Two slides on our measuring machine's tailstock are each moved by a 20 × 5 ball screw. Design the part that ties the ball nut to its slide; one design serves both.

Heights are from the bed that carries the screw. The screw's axis is at 28 mm and the slide's face at 55 mm. The nut has a 36 mm body, 40 mm long behind its flange. The flange is 10 mm thick and has four holes for M6 on a 47 mm circle, at 30° above and below the horizontal. The slide has four holes for M8, 20 mm apart along the screw and 70 mm across it.

The peak force is 3,200 N either way along the screw. Nothing may touch the bed. The parts are greased and under bellows. We need 16 a year.

The force acts 27 mm from the slide's face, so it also tries to tip the housing: 3,200 × 27 = 86,400 N mm. With a 40 mm long seat, the far pair of M8 screws takes about 1.3 kN each, well within their strength.

A plain block does the job: 40 mm along the screw to match the nut's body, 90 mm across to hold the M8 threads, and 50 mm high. It ends 5 mm above the bed. The 36 mm bore leaves 9 mm of metal above and 5 mm below.

The M8 threads stand 35 mm off the axis, beside the bore, so they can be 19 mm deep without meeting it. That depth suits aluminium. The flange bolts to one end face with four M6.

6061 aluminium is milled from bar; the bore, the end face under the flange and the flange threads are cut in one clamping, which keeps the nut square to its seat.

CAD program (CadQuery, mm):

```python
"""Nut housing."""

import math
import cadquery as cq

BLOCK_H = 55
SCREW_Z = 28
SLIDE_T = 24
PITCH = {6: 1, 8: 1.25}
NUT_L = 40
NUT_CORNERS = [(x, y) for x in (-10, 10) for y in (-35, 35)]
NUT_SCREWS = [
    (23.5 * math.cos(math.radians(a)), 23.5 * math.sin(math.radians(a)))
    for a in (30, 150, 210, 330)
]


def tapped(d, grip_length):
    """Blind tapped hole down from the origin, with the core drilled deeper, ending in the drill's point."""
    runout = math.ceil(2 * PITCH[d])
    core = round(d - PITCH[d] + 0.01, 1)
    thread = grip_length + runout
    depth = thread + runout
    tip = core / 2 / math.tan(math.radians(70))
    return (
        cq.Workplane("XZ")
        .polyline([
            (0, 0),
            (d / 2, 0),
            (d / 2, -thread),
            (core / 2, -thread),
            (core / 2, -depth),
            (0, -depth - tip),
        ])
        .close()
        .revolve(360, (0, 0), (0, 1))
        .val()
    )


def tap(plane, points, d, grip_length):
    """Tapped holes into the face on the plane."""
    hole = tapped(d, grip_length)
    return cq.Workplane(plane).pushPoints(points).eachpoint(lambda loc: hole.moved(loc), True)


nut_face = cq.Plane(origin=(-NUT_L / 2, 0, SCREW_Z), xDir=(0, 1, 0), normal=(-1, 0, 0))
top_face = cq.Plane(origin=(0, 0, BLOCK_H), xDir=(1, 0, 0), normal=(0, 0, 1))

result = (
    cq.Workplane("XY", origin=(0, 0, 5))
    .box(NUT_L, 90, BLOCK_H - 5, centered=(True, True, False))
    .cut(cq.Workplane("YZ", origin=(0, 0, SCREW_Z)).circle(36 / 2).extrude(NUT_L, both=True))
    .cut(tap(nut_face, NUT_SCREWS, 6, 20 - 10))
    .cut(tap(top_face, NUT_CORNERS, 8, 40 - SLIDE_T))
)
```
